The operator steers a gripper's wrist by a handle below it. This part joins the two.

Above is an aluminium wrist block with a flat underside, 88 mm wide. The part's centre is 60 mm in front of the block's vertical swing axis and in the middle of its width. The gripper turns 25 mm in front of that centre. Over it the block has 14.5 mm of metal before a cross bore.

The handle is a 35 mm acetal rod running back under the block, with its axis 67 mm below the underside. At its front end it has a flat 15 mm above its axis, 32.2 mm long. Two steel sleeves, 10 mm across and 16 mm apart along the rod, stand 5 mm out of the flat; they are bored for M6.

A hand pushes sideways with 250 N at the rod's rear end, 200 mm from the part's centre. The room is clean and wiped daily. Twenty needed yearly.

The push twists both joints with 250 × 0.2 = 50 N m, and friction under two small screws shouldn't be trusted with that. Both ends therefore lock by shape.

At the bottom, two 10.1 mm seats, 5 mm deep, take the handle's sleeves. Each sleeve carries 50 / 0.016 = 3.1 kN, or about 62 MPa on the aluminium. At the top are holes for two 6 mm dowels, 18 mm apart across the block, with 2.8 kN on each. One is a slot pointing at the other, so small errors in spacing don't jam them.

Two M6 screws come up through the sleeves and the bracket into the block. They take none of the twist, but they keep the bracket from tipping: the push acts 67 mm below the block, which makes 250 × 0.067 = 17 N m. Over the 16 mm from the screws to the bracket's edge that is 1.05 kN, or about 0.5 kN on each, and a tightened M6 clamps with several times that.

The rest is a plain 6061 block, milled and anodised. It is 52 mm high, which fills the space from underside to flat and leaves room for a hand. Its 32 mm square plan matches the flat's length and stays 9 mm clear of the gripper. The flat is only 18 mm wide, so the block overhangs it by 7 mm on each side.

The block's upright and lower outer edges are right where the hand grips and the cloth wipes. Left sharp, they could cut the one and catch the other, so they have a 1 mm chamfer. The top edges stay square, which keeps the full 16 mm against tipping.

The model, in build123d:

```python
"""Handle bracket."""

from dataclasses import dataclass, replace
from build123d import *

SHOULDER_ANGLE = -53.5
ELBOW_ANGLE = -92
SWIVEL_ANGLE = 79.5
SHOULDER_Y = -165
LINK1_L = 720
LINK2_L = 620
WRIST_Z = 684
WRIST_H = 54
WRIST_FACE = 76
DROP = 32
DROP_H = 52
LIMITER_D = 10
LIMITER_L = 20
LIMITER_SUNK = 5
HANDLE_DOWEL_Y = 9
EDGE = 1
LEAD_IN = 0.5
PIN_PRESS, PIN_PLAY, RING_PRESS = 0.02, 0.03, 0.03  # reamed holes for dowels to 8; larger dowels, outer rings and bushes take the tighter fit
CLEAR = {3: 3.4, 4: 4.5, 5: 5.5, 6: 6.6, 8: 9, 10: 11}
COUNTERBORE = {3: 6.5, 4: 8, 5: 9.5, 6: 11, 8: 14, 10: 18}
CAP = "ISO4762"
SUNK = "ISO10642"
UP = (0, 0, 1)
DOWN = (0, 0, -1)
RIGHT = (1, 0, 0)
LEFT = (-1, 0, 0)
BOTH = (-1, 1)
CUT = Mode.SUBTRACT


def at(x=0, y=0, z=0, way=UP):
    """A place whose z axis points the given way."""
    return Location(Plane((x, y, z), x_dir=(0, 1, 0) if way in (RIGHT, LEFT) else (1, 0, 0), z_dir=way))


def on(frame, places):
    return [frame * place for place in places]


HOME, FLIP = Location(), Rot(0, 180, 0)
SHOULDER = at(0, SHOULDER_Y)
ARM1 = SHOULDER * Rot(0, 0, SHOULDER_ANGLE)
ELBOW = ARM1 * at(LINK1_L)
ARM2 = ELBOW * Rot(0, 0, ELBOW_ANGLE)
SWIVEL = ARM2 * at(LINK2_L, 0, WRIST_Z)
WRIST = SWIVEL * Rot(0, 0, SWIVEL_ANGLE)
DROP_AT = WRIST * at(WRIST_FACE - DROP / 2, 0, -WRIST_H / 2)


@dataclass
class Screws:
    """A set of like screws. Each place is under a head; grip is the length from there to the tapped piece."""
    name: str
    head: str
    d: int
    length: float
    grip: float
    places: list
    sunk: float = 0

    def some(self, start, stop):
        return replace(self, places=self.places[start:stop])


HANDLE_SCREWS = Screws("Wrist handle screw", CAP, 6, 80, DROP_H + LIMITER_L, on(DROP_AT, [at(k * 8, 0, -DROP_H - LIMITER_L, DOWN) for k in BOTH]), 14)
HANDLE_DOWELS = [DROP_AT * at(0, s * HANDLE_DOWEL_Y, 0, DOWN) for s in BOTH]  # they take the hand's torque in shear


def block(x0, x1, y0, y1, z0, z1, mode=Mode.ADD):
    with Locations(((x0 + x1) / 2, (y0 + y1) / 2, (z0 + z1) / 2)):
        Box(abs(x1 - x0), abs(y1 - y0), abs(z1 - z0), mode=mode)


def rod(d, low, high, *places, mode=Mode.ADD):
    """A cylinder from low to high along z, or along the z axis of each place."""
    with Locations(*on_each(places, at(z=(low + high) / 2))):
        Cylinder(d / 2, abs(high - low), mode=mode)


def on_each(places, offset):
    return [place * offset for place in places or [HOME]]


def bore(d, low, high, *places):
    rod(d, low, high, *places, mode=CUT)


def turned(*outline):
    """A solid of revolution about z from points (radius, z)."""
    with BuildPart() as part:
        with BuildSketch(Plane.XZ):
            Polygon(*outline, align=None)
        revolve(axis=Axis.Z)
    return part.part


def cut(tool, places, origin=HOME):
    with Locations(*on(origin.inverse(), places)):
        add(tool, mode=CUT)


def drill_point(d, depth):
    return [(d / 2, -depth), (0, -depth - 0.3 * d)]


def clear(screws, origin=HOME, series=CLEAR):
    """Clearance holes, with their countersinks or counterbores, in the piece that stands at origin."""
    r = series[screws.d] / 2
    if screws.head == SUNK:
        head = [(0, 0), (1.12 * screws.d, 0), (r, r - 1.12 * screws.d)]
    elif screws.sunk:
        head = [(0, screws.sunk + 1), (COUNTERBORE[screws.d] / 2, screws.sunk + 1), (COUNTERBORE[screws.d] / 2, 0), (r, 0)]
    else:
        head = [(0, 0), (r, 0)]
    cut(turned(*head, (r, -screws.grip), (0, -screws.grip)), screws.places, origin)


def dowel_holes(d, depth, places, origin=HOME, past=1.5):
    """Blind reamed holes that grip a dowel, sunk from each place along its -z; the drill goes past the reamer."""
    r = (d - (PIN_PRESS if d <= 8 else RING_PRESS)) / 2
    cut(turned((0, 0), (r + 0.3, 0), (r, -0.3), (r, -depth), (d / 2 - 0.1, -depth), *drill_point(d - 0.2, depth + past)), places, origin)


def hole_and_slot(d, depth, first, second):
    """The room for two dowels, from each place along its z: the second has a slot that points to the first."""
    bore(d + PIN_PLAY, 0, depth, first)
    with BuildSketch(Plane(second.position, x_dir=first.position - second.position, z_dir=Plane(second).z_dir)) as slot:
        SlotOverall(d + 2, d + PIN_PLAY)
    extrude(slot.sketch, depth, mode=CUT)


def seat(d, depth, place=HOME, size=LEAD_IN):
    """A flat-bottomed seat with a lead-in, sunk from a place along its -z."""
    cut(turned((0, 0), (d / 2 + size, 0), (d / 2, -size), (d / 2, -depth), (0, -depth)), [place])


with BuildPart() as part:
    block(-DROP / 2, DROP / 2, -DROP / 2, DROP / 2, -DROP_H, 0)
    chamfer(part.edges().sort_by(Axis.Z)[:-4], EDGE)  # for hand and cloth; the four top edges stay square
    clear(HANDLE_SCREWS, DROP_AT)
    dowel_holes(6, 11, [HANDLE_DOWELS[0] * FLIP], DROP_AT)
    hole_and_slot(6, 11, *on(DROP_AT.inverse(), HANDLE_DOWELS))
    for place in on(DROP_AT.inverse(), HANDLE_SCREWS.places):  # the handle's sleeves stand in these seats as ring dowels
        seat(LIMITER_D + 0.1, LIMITER_SUNK, place * at(z=-LIMITER_L))

result = part.part
```
